This piece links a corner jack to the deck of a soil testing rig. Two of them sit one above the other on each jack, 83 mm apart. The datum is the axis of the bolt that holds it.

- Jack: upright steel tube, 42.4 mm outside diameter, its axis 52 mm from the datum.
- Deck: an upright 6 mm steel lug lies flat against one side, with a 10.5 mm hole for an M10 bolt.
- Load: the jack pushes up with 3 kN along its own axis. At worst one piece takes all of that, plus its half of the tilting couple, 3,000 x 52 / 83 = 1.9 kN, towards or away from the tube.
- Outdoors.
- 480 a year.

A flat plate on edge is stiff in the direction of the load. I laser cut it from 12 mm S235, 36 mm tall, with a half-round end about the bolt hole and a square end that is welded to the tube.

The square end lies 30.8 mm from the hole, which is the 52 mm less the tube's radius. There the upward load bends the plate by 3,000 x 0.0308 = 92 N m. With 12 x 36² / 6 = 2,592 mm³ that is 36 MPa, and the sideways force adds 4. The lug is on one side, its middle 9 mm from the plate's, so the sideways force also bends the plate flatwise: 1,900 x 9 / (36 x 12² / 6) = 20 MPa. At the corners that makes 60 MPa, about a quarter of the 235 at which S235 yields.

The end can stay straight. Across 12 mm the tube falls away by only 0.9 mm at the edges, and the weld fills that.

The hole is 10.5 mm, the same as the lug's, and has 12.75 mm of metal round it. On an M10 bolt, 12 mm of thickness keeps the bearing pressure from both forces together just under 30 MPa.

CAD program (CadQuery, mm):

```python
"""Jack ear."""

import cadquery as cq

jack_arm = 52
jack_d = 42.4


def round_topped(width, low, centre, plane="XY"):
    """A lug that is square at y = low and round about (0, centre)."""
    return (
        cq.Workplane(plane)
        .moveTo(-width / 2, centre)
        .lineTo(-width / 2, low)
        .lineTo(width / 2, low)
        .lineTo(width / 2, centre)
        .threePointArc((0, centre + width / 2), (-width / 2, centre))
        .close()
    )


result = (
    round_topped(36, jack_d / 2 - jack_arm, 0)
    .extrude(12)
    .cut(cq.Workplane("XY").circle(10.5 / 2).extrude(12))
)
```
